On our harvester head an arm presses a toothed wheel onto the stem to measure its length. Design the hub in which that arm pivots.

The arm is a 20 mm plate with a round end of 84 mm at the pivot; the hub goes through it, centred. A wrapped bush, 30 mm inside, 34 mm outside and 40 mm long, is pressed into the hub and turns on a fixed 30 mm pin. Two frame lugs stand 42 mm apart on either side.

The arm swings through 18° all day long, in wet bark and dust. A cylinder pushes it with 2.4 kN, the wheel answers with 2.1 kN, and the hub carries both, about 3.2 kN. Side play shows up as a false length, so keep it small. 150 a year.

The load is small: 3.2 kN on a 30 × 40 mm bush is 2.7 MPa. What matters is a true bore and little side play.

The hub is 40 mm long, as long as the bush, which leaves 1 mm to each lug. Left open, that is 2 mm of side play in all, too much for a wheel that measures. So I put shim rings DIN 988, 30 × 42 mm, on the pin between hub and lugs, about 1.5 mm in all, which leaves 0.5 mm. The lugs are welded on and never stand exactly 42 mm apart, so the rings are picked at assembly to suit the measured gap; a longer hub couldn't follow it. The hub stands out 10 mm on both sides of the arm plate, enough for a weld all round at either face.

Outside it measures 56 mm, so the wall is 11 mm. Welding pulls a thin sleeve out of round; this one keeps its shape better and has stock to bore. In the arm's 84 mm end it still leaves a 14 mm ring of plate.

I turn it from hollow S355 bar, which saves drilling, and bore the 34 mm seat to size in the welded arm. All edges have 1 mm chamfers, and the one at the bore leads the bush in.

The model, in FreeCAD:

```python
"""Wheel hub."""

import FreeCAD as App
import Part
from FreeCAD import Vector

LUG_GAP = 42
WHEEL_HUB_D = 56
WHEEL_SEAT_D = 34

outside = WHEEL_HUB_D
inside = WHEEL_SEAT_D
length = LUG_GAP - 2  # shim rings DIN 988, 30 x 42, take up the side play to 0.5 mm
edge = 1

hub = Part.makeCylinder(outside / 2, length).cut(Part.makeCylinder(inside / 2, length))
rims = [e for e in hub.Edges if isinstance(e.Curve, Part.Circle)]

result = hub.makeChamfer(edge, rims)
Part.show(result)
```
